Hollow shaft of a robot joint's motor; cables pass through its middle.

- Datum: the motor housing's flange face, on which the gear sits, z pointing to the gear. The housing's spigot stands 1.5 mm ahead of it.
- Two bearings, 30 mm bore, from z = -13 to -6 and -64 to -57. The front one locates the shaft; a 60 N spring pushes the rear one forwards.
- Magnet rotor: 34 mm bore, z = -50 to -20, glued.
- Code ring: 28 mm bore, z = -77.5 to -69.5, glued.
- Lip seal for a 30 mm shaft, z = -4 to 1, keeping grease in the gear.
- Gear's input hub: 27 mm bore, z = 2.5 to 18, with two M4 set screws at z = 14.75, 90° apart.
- A 20 mm cable tube, glued into the gear's output and turning slowly with it, runs through and mustn't be touched.
- Up to 3.6 N m and 5,000 rpm.
- 80 a year.

The cable tube sets the bore: 22 mm leaves 1 mm all round. Outside, the seats step down from a 38 mm collar, so each part slides on from its own end: 34, 30 and 28 mm to the rear, 30 and 27 mm to the front. The collar stops the rotor, and 34 mm shoulders stop both bearings.

Torque is no problem. At the 27 mm end, 3.6 N m makes about 2 MPa.

C45 is chosen for the seal, which would wear a groove in soft steel; its track is induction hardened. The shaft is turned and drilled from bar, then its seats are ground in one set-up, so that they run true at 5,000 rpm. Bearing journals are 30.01 mm for a light press. Glued seats are 0.06 mm under size to leave room for adhesive.

Two milled flats, 13 mm from the axis, take the set screws. They stop the hub turning, and burrs don't jam it.

The model, in FreeCAD:

```python
"""Rotor shaft."""

import FreeCAD as App
import Part
from FreeCAD import Vector

JOURNAL_D = 30
BEARING_B = 7
FRONT_BEARING_Z = -13
REAR_BEARING_Z = -64
SHAFT_BORE = 22
WAVE_SEAT = 27
ROTOR_SEAT = 34
RING_SEAT = 28
WAVE_ZS, WAVE_HUB, WAVE_FLAT, WAVE_SCREW_ANGLES = (2.5, 18), (38, 11.5), 13, (0, 90)  # two set screws in the hub bear on flats
RING_ZS = (-77.5, -69.5)
SNUG = 0.02
BOND = 0.06


def turned(*points):
    """Makes a body of revolution about z from (diameter, z) points; a third number breaks that corner."""
    corners = [Vector(p[0] / 2, 0, p[1]) for p in points]
    outline = []
    for i, (p, corner) in enumerate(zip(points, corners)):
        if len(p) == 3:
            for neighbour in (corners[i - 1], corners[(i + 1) % len(corners)]):
                outline.append(corner + (neighbour - corner).normalize() * p[2])
        else:
            outline.append(corner)
    section = Part.Face(Part.makePolygon(outline + outline[:1]))
    return section.revolve(Vector(0, 0, 0), Vector(0, 0, 1), 360)


ROTOR_ZS = (-50, -20)
WEB_Z = -15
JOURNAL = JOURNAL_D + 0.01
SHAFT_REAR = [(RING_SEAT - BOND, RING_ZS[0] + 0.5, 0.5), (RING_SEAT - BOND, RING_ZS[1]), (JOURNAL, RING_ZS[1], 0.5), (JOURNAL, REAR_BEARING_Z + BEARING_B),
              (ROTOR_SEAT - BOND, REAR_BEARING_Z + BEARING_B, 0.5), (ROTOR_SEAT - BOND, ROTOR_ZS[1]), (ROTOR_SEAT + 4, ROTOR_ZS[1])]
SHAFT_FRONT = [(WAVE_SEAT - SNUG, WAVE_ZS[1], 0.5), (WAVE_SEAT - SNUG, WAVE_ZS[0]), (JOURNAL, WAVE_ZS[0], 0.5), (JOURNAL, FRONT_BEARING_Z),
               (ROTOR_SEAT, FRONT_BEARING_Z), (ROTOR_SEAT, WEB_Z - 1), (ROTOR_SEAT + 4, WEB_Z - 3)]

part = turned((SHAFT_BORE, SHAFT_REAR[0][1]), *SHAFT_REAR, *SHAFT_FRONT[::-1], (SHAFT_BORE, WAVE_ZS[1]))
flat = Part.makeBox(2, WAVE_SEAT, WAVE_ZS[1], Vector(WAVE_FLAT, -WAVE_SEAT / 2, WAVE_HUB[1]))
for a in WAVE_SCREW_ANGLES:
    part = part.cut(flat.rotated(Vector(0, 0, 0), Vector(0, 0, 1), a))

result = part
Part.show(result)
```
